- Keeps coolant out of a small metal electronics box, between its floor and its lid.
- Datum: a vertical axis through the box, with x along its length.
- It lies in a groove 1.4 wide and 1.2 deep in the floor. The groove's inner wall runs from x -11.8 to 43.3 and is 23.6 mm wide. Both corners at the low-x end are cut off at 45°, 8.9 mm each way.
- The lid's flat wall closes metal to metal on the floor and covers the groove, but for 0.2 mm at its inner edge.
- Four M2.5 screws pull the lid down.
- About 100 °C; oil and coolant outside.
- 20,000 a year.

A cord would have to be cut and joined to follow the cut-off corners, so the seal is moulded as a closed frame in its final outline. NBR resists the oil. Near 100 °C it has little in reserve, which is the price of a common rubber.

Since the lid closes metal to metal, the groove sets the squeeze. A height of 1.5 mm in a 1.2 mm groove gives 0.3 mm, or 20%, whatever the screws do.

Rubber does not shrink in volume, so it needs somewhere to go. The frame is 0.9 wide in a groove of 1.4, and fills 1.35 of 1.68 mm², or 80%. It lies 0.25 mm outside the groove's inner wall, so it drops in without stretching. The section is a plain rectangle, which lets the mould part at half height, away from both sealing faces.

The part in FreeCAD (millimetres):

```python
"""Module seal."""

import math
import FreeCAD as App
import Part
from FreeCAD import Vector

BOX_BACK = -14.5
BOX_FRONT = 46
BOX_HALF = 14.5
BOX_WALL, BOX_CUT = 2.5, 9
FRAME_SEAL = (0.05, 0.95)
FRAME_SEAL_H = 1.5


def mirrored(corners):
    """The corners given, then their mirror images in the x axis."""
    return [*corners, *[(x, -y, *rest) for x, y, *rest in corners[::-1]]]


def outline(corners):
    """A face through corners (x, y, radius)."""
    points = [Vector(x, y, 0) for x, y, radius in corners]
    arcs = []
    for i, (x, y, radius) in enumerate(corners):
        corner = points[i]
        before = (points[i - 1] - corner).normalize()
        after = (points[(i + 1) % len(points)] - corner).normalize()
        half_angle = before.getAngle(after) / 2
        tangent = radius / math.tan(half_angle)
        inward = (before + after).normalize()
        start = corner + before * tangent
        middle = corner + inward * (radius / math.sin(half_angle) - radius)
        end = corner + after * tangent
        arcs.append((start, middle, end))
    edges = []
    for i, (start, middle, end) in enumerate(arcs):
        edges.append(Part.Arc(start, middle, end).toShape())
        edges.append(Part.LineSegment(end, arcs[(i + 1) % len(arcs)][0]).toShape())
    return Part.Face(Part.Wire(edges))


def room_corners(grow=0):
    """The room inside the module. Its rear corners are cut off for the screws."""
    half, back, cut = BOX_HALF - BOX_WALL + grow, BOX_BACK + BOX_WALL - grow, BOX_CUT + grow * (2 - math.sqrt(2))
    return mirrored([(BOX_FRONT - BOX_WALL + grow, half, 2.5 + grow), (back + cut, half, 3 + grow), (back, half - cut, 3 + grow)])


def room_band(inner, outer, height):
    up = Vector(0, 0, height)
    return outline(room_corners(outer)).extrude(up).cut(outline(room_corners(inner)).extrude(up))


seal = room_band(*FRAME_SEAL, FRAME_SEAL_H)

result = seal
Part.show(result)
```
